Job: hold a valve's threaded insert against the lower end of a glass reactor, and let go of it for cleaning, by hand.

Heights count upward from the end of the glass.
- Glass thread M22 × 1.5, 6 mm long, from 0 to +6.
- The insert has a flange 19.8 mm across, from -5 to 0, and below it a 14 mm spigot that ends at -8.
- A knob 33 mm across turns against the spigot's end at -8 and must not rub on this part.
- The insert is keyed to the glass, so no valve torque arrives here; the load is hand tightening only.
- Heat from the vessel, solvent drips, frequent washing.
- Glass threads are rough and chip easily.
- Yearly need: 150.

Because glass chips, the nut is plastic: PEEK, turned from rod, which stands warmth, washing and the solvent drips. The cheaper PPSU stands warmth and washing too, but acetone and other ketones, and chlorinated solvents, can crack it while the tightened thread keeps it in tension. Two simple bores and one thread do not call for a mould at this number.

A 2.5 mm lip with a 14.5 mm hole takes the flange from below, overlapping it by about 2.6 mm all round. The lip ends at -7.5, so the spigot stands 0.5 mm proud and the knob runs clear.

Above the lip, a 20.5 mm bore gives the flange room. The M22 × 1.5 thread starts at the mouth and is 8.5 mm deep. It covers all 6 mm of the glass thread, four turns, and runs 2.5 mm past its end, so the nut tightens on the flange before it runs out of thread.

The outside is 28 mm, which leaves 3 mm of wall over the thread and something to hold.

CAD program (build123d, mm):

```python
"""Drain nut. Draws the bonnet's flange against the end of the glass; the bonnet stands out through it, so the knob never touches it."""

import math
from build123d import *

HIGH = (Align.CENTER, Align.CENTER, Align.MAX)
CUT = Mode.SUBTRACT


def sunk(places, depth):
    return [place * Pos(0, 0, -depth) for place in places]


DRAIN_THREAD = 22
DRAIN_PITCH = 1.5
DRAIN_THREAD_L = 6
BONNET_FLANGE = (19.8, 5)
DRAIN_NUT_D, DRAIN_NUT_BORE, DRAIN_NUT_LIP, DRAIN_NUT_TAP = 28, 14.5, 2.5, 8.5


def outline(plane, points):
    """A closed sketch; a third number rounds that corner."""
    with BuildSketch() as sketch:
        Polygon(*[p[:2] for p in points], align=None)
        for p in points:
            if len(p) > 2:
                fillet(sketch.vertices().sort_by_distance((p[0], p[1], 0))[0], p[2])
    return plane * sketch.sketch


def revolved(points, mode=Mode.ADD):
    revolve(outline(Plane.XZ, points), Axis.Z, mode=mode)


def turned(*points):
    """Revolves a half section (radius, z); a third number chamfers that corner."""
    corners = []
    for before, p, after in zip(points[-1:] + points[:-1], points, points[1:] + points[:1]):
        here = Vector(*p[:2])
        corners += [tuple(here + (Vector(*q[:2]) - here).normalized() * p[2])[:2] for q in (before, after)] if len(p) > 2 else [p]
    revolved(corners)


def hole(places, d, depth, pointed=False):
    """Goes into the face from each place; a blind drilled hole keeps the drill's point."""
    with Locations(*places):
        Cylinder(d / 2, depth, align=HIGH, mode=CUT)
    if pointed:
        with Locations(*sunk(places, depth)):
            Cone(0, d / 2, d / 2 / math.tan(math.radians(59)), align=HIGH, mode=CUT)


seat, bore = -BONNET_FLANGE[1], DRAIN_NUT_BORE / 2
mouth = [Pos(0, 0, DRAIN_THREAD_L)]
# Of PEEK: solvent drips can crack PPSU under the thread's tension
with BuildPart() as nut:
    turned((bore, seat - DRAIN_NUT_LIP), (DRAIN_NUT_D / 2, seat - DRAIN_NUT_LIP, 0.5), (DRAIN_NUT_D / 2, DRAIN_THREAD_L, 1.5), (bore, DRAIN_THREAD_L))
    hole(mouth, DRAIN_THREAD - DRAIN_PITCH, DRAIN_THREAD_L - seat)
    hole(mouth, DRAIN_THREAD, DRAIN_NUT_TAP)

result = nut.part
```
